An electrical box hangs beside a post on a robot tool, carried by two equal arms, one 74 mm above the other. Please design the arm.

Datum is the arm's M6 screw, on the post's front face. The post is 30 mm wide and centred on that screw. The box has a mounting strap, 28 mm high, whose face stands 105 mm to the right of the datum, square to the post's face. Two M5 screws pass from the arm into the strap, 28 and 73 mm forward of the post's face. The strap ends 109 mm forward. The screws need some play, because the box is sheet metal.

The box weighs about 1 kg. With robot movement and an operator's hand on it, allow 25 N per arm in any direction, 140 mm to the right of the datum. It lives indoors among hoses. Quantity: 24 a year.

The two mounting faces are square to each other, so one bend makes the part. I cut a strip of S235, 32 mm high and 5 mm thick, and fold it with a 6 mm inside radius.

The long leg starts at the post's left edge, 15 mm from the screw, and runs out to the strap's plane at 105 mm. The short leg turns forward and ends with the strap at 109 mm.

The weak direction is fore and aft. The weakest section is at the post's screw hole, 140 mm from the load: 25 × 140 / (25.4 × 5² / 6) = 33 MPa, a seventh of the steel's yield. Under vertical load the strip stands on edge and is far stiffer. One screw at the post is enough, because the two arms and the box form a closed frame.

All holes are 6.6 mm. On the M5 screws this gives 0.8 mm of play each way.

The part in OpenSCAD (millimetres):

```openscad
// Outrigger bar. Its zero is the screw in the post; the short leg turns toward the front and carries the box.

$fn = 96;

LEFT = [0, -90, 0];
FRONT = [90, 0, 0];
CLEARANCE_6 = 6.6;
POST_X = 198;
POST_W = 30;
POST_Y = 183;
BOX_X = 305;
BOX_Y = 178;
BAR_H = 32;
BAR_T = 5;
BAR_R = 6;
BAR_END = 74;
STRAP_T = 2;
BOX_SCREWS = [-68, -23];

out = BOX_X - STRAP_T - POST_X;
front = BAR_END - POST_Y;
eps = 0.01;

function arc(centre, r, from, to, steps = $fn / 4) =
    [for (i = [0:steps])
        let (a = from + (to - from) * i / steps)
        centre + r * [cos(a), sin(a)]];

module drill(d, point, way, depth) {
    translate(point)
        rotate(way)
            translate([0, 0, -eps])
                cylinder(d = d, h = depth + 2 * eps);
}

module profile() {
    bend = [out - BAR_T - BAR_R, -BAR_T - BAR_R];
    polygon(concat(
        [[-POST_W / 2, 0], [-POST_W / 2, -BAR_T]],
        arc(bend, BAR_R, 90, 0),
        [[out - BAR_T, front], [out, front]],
        arc(bend, BAR_R + BAR_T, 0, 90)
    ));
}

difference() {
    linear_extrude(height = BAR_H, center = true)
        profile();
    drill(CLEARANCE_6, [0, 0, 0], FRONT, BAR_T);
    for (y = BOX_SCREWS)
        drill(CLEARANCE_6, [out, BOX_Y + y - POST_Y, 0], LEFT, BAR_T);
}
```
